Voltage regulators beside a server's processor give off up to 6 W each and should pass it to the processor's heat sink above. A regulator's top measures 22 x 15 mm and stands 7.1 mm above the board; the sink's flat base lies 8 mm above the board. This piece fills the space between them. It must not hold the sink off the processor, which is clamped with about 275 N, and it should cost no more than 10 K. The sink is sometimes removed for service. There are four to a server, which makes 200,000 a year.

The gap is 0.9 mm and varies with soldering and board flatness, so the filler has to yield. I choose filled silicone sheet, 1.2 mm thick, which the sink squeezes by a quarter.

At 20 x 14 mm the pad stays 1 mm and 0.5 mm inside the regulator's edges, so little of it bulges over them. With a grade of 3 W/(m·K), 6 W through 0.9 mm and 280 mm² costs 6 × 0.0009 / (3 × 0.00028), about 6.4 K.

A thicker pad would take up more tolerance but push harder against the sink. The shape is a plain rectangle with 0.5 mm corners, cut on a steel-rule die. The pad sticks to the sink and comes away with it.

The model, in CadQuery:

```python
"""Thermal pad."""

import cadquery as cq

result = (
    cq.Workplane("XY")
    .rect(20, 14)
    .extrude(1.2)
    .edges("|Z")
    .fillet(0.5)
)
```
